In each wing of a drone, a thin outer spar tube is held inside a wider inner one where they overlap. A bush at either end of the overlap must centre it.

- Inner spar: carbon tube, bore 35.2 mm.
- Outer spar: carbon tube, 25 mm outside.
- The overlap is 246 mm long.
- The two tubes never come apart again.
- At 3 g the outer wing brings about 200 N·m and 400 N to the overlap.
- The service range is -20 to 50 °C.

Two per wing, 240 a year.

The bushes turn the bending moment into a pair of forces. With 20 mm bushes their middles are about 226 mm apart, so 200 N·m gives 0.88 kN at the inner one and, with the lift added, about 1.3 kN at the outer. Over 25 x 20 mm that is 2.6 MPa, little for nylon. Metal would add mass without need.

I print them in PA12 powder. The slightly rough surface holds glue, and a change of tube size needs no tool.

The outside is 35.0 mm and the bore 25.2 mm, which leaves 0.1 mm all round for glue on both faces. A tighter fit would scrape the glue off as the bush slides in. Powder printing holds such diameters only to about ±0.2 mm, which can use up the whole gap, so each bush is tried dry on both tubes, and a tight one is sanded outside or reamed in the bore before it is glued. Both outer edges have a 1 mm chamfer, so the bush enters the tube straight and either way round.

CAD program (FreeCAD, mm):

```python
"""Spar bush."""

import FreeCAD as App
import Part
from FreeCAD import Vector

SPAR = (38, 35.2)
OUTER_SPAR = (25, 22)
BUSH_LENGTH = 20


def turned(profile):
    """A piece of revolution about z, from its half section as radius, z."""
    points = [Vector(r, 0, z) for r, z in profile]
    face = Part.Face(Part.makePolygon(points + points[:1]))
    return face.revolve(Vector(0, 0, 0), Vector(0, 0, 1), 360)


def make_spar_bush():
    """Centres the outer spar in the inner one."""
    r, bore = SPAR[1] / 2 - 0.1, OUTER_SPAR[0] / 2 + 0.1
    return turned([(bore, 0), (r - 1, 0), (r, 1), (r, BUSH_LENGTH - 1), (r - 1, BUSH_LENGTH), (bore, BUSH_LENGTH)])


result = make_spar_bush()
Part.show(result)
```
